The robot's face is a dark dome through which a lit display shows and a camera looks out. Datum is the centre of the head, a ball of 75 mm radius whose line the dome should continue. It sits in a ring with a bore of 121.3 mm and a ledge 42 mm forward of the datum; the ledge's inner diameter is 114.2 mm. Behind it stands a display 94 mm across, centred 4 mm above the middle, with its front 50 mm forward. The camera, 32 x 7 mm, is centred 46.8 mm below the middle and ends 49 mm forward. Neither may touch the dome. Expect fingerprints, cleaning cloths and falls on the face. It must not splinter near children. Unlit, the parts behind should not be seen. 300 a year.

Falls near children rule out glass and brittle acrylic. Polycarbonate dents before it splinters, and tinted right through, it hides the unlit display without a dark coat that could wear off. But bare polycarbonate scratches under a dusty cloth, and the camera looks through it. So its outside is sprayed with a clear hard coat, about 0.01 mm thick. The coat ends at the rim: it changes no fit, and the adhesive meets bare polycarbonate.

The outside is a sphere of 75 mm radius, so the head's ball runs on without a step. With a 2.4 mm wall, the inside passes about 1.7 mm in front of the display's upper edge and 0.8 mm or more in front of the camera's corners. A 4 mm wall would touch the camera, so more thickness isn't free strength here.

The even wall lets the piece cool evenly in the mould, which keeps the view clear. At 121 mm diameter it drops into the ring with 0.15 mm all round. A flat foot 2.5 mm wide gives the adhesive a face on the ledge, out of sight.

The model, in FreeCAD:

```python
"""Face glass. The origin is the centre of the head, and -z looks forward, out of the face."""

import math
import FreeCAD as App
import Part
from FreeCAD import Vector

HEAD_R = 75  # the outside, which gets a clear hard coat up to the rim
WALL = 2.4  # of the dome
FACE_Z, GLASS_D = -40, 121

r, inner, seat = GLASS_D / 2, HEAD_R - WALL, FACE_Z - 2
rim = Vector(r - 0.1, 0, -math.sqrt(HEAD_R**2 - r**2))
under = Vector(r - 2.6, 0, -math.sqrt(inner**2 - (r - 2.6) ** 2))


def dome_arc(bottom, end):
    """An arc that leaves the axis level at z = bottom and runs out to end."""
    half = math.atan2(end.z - bottom, end.x)
    radius = end.x / math.sin(2 * half)
    middle = Vector(radius * math.sin(half), 0, bottom + radius * (1 - math.cos(half)))
    return Part.Arc(Vector(0, 0, bottom), middle, end).toShape()


edges = [dome_arc(-HEAD_R, rim)]
edges += Part.makePolygon([rim, Vector(r, 0, seat), Vector(r - 2.5, 0, seat), under]).Edges
edges += [
    dome_arc(-inner, under),
    Part.LineSegment(Vector(0, 0, -inner), Vector(0, 0, -HEAD_R)).toShape(),
]
profile = Part.Face(Part.Wire(edges))
glass = profile.revolve(Vector(0, 0, 0), Vector(0, 0, 1), 360)

result = glass
Part.show(result)
```
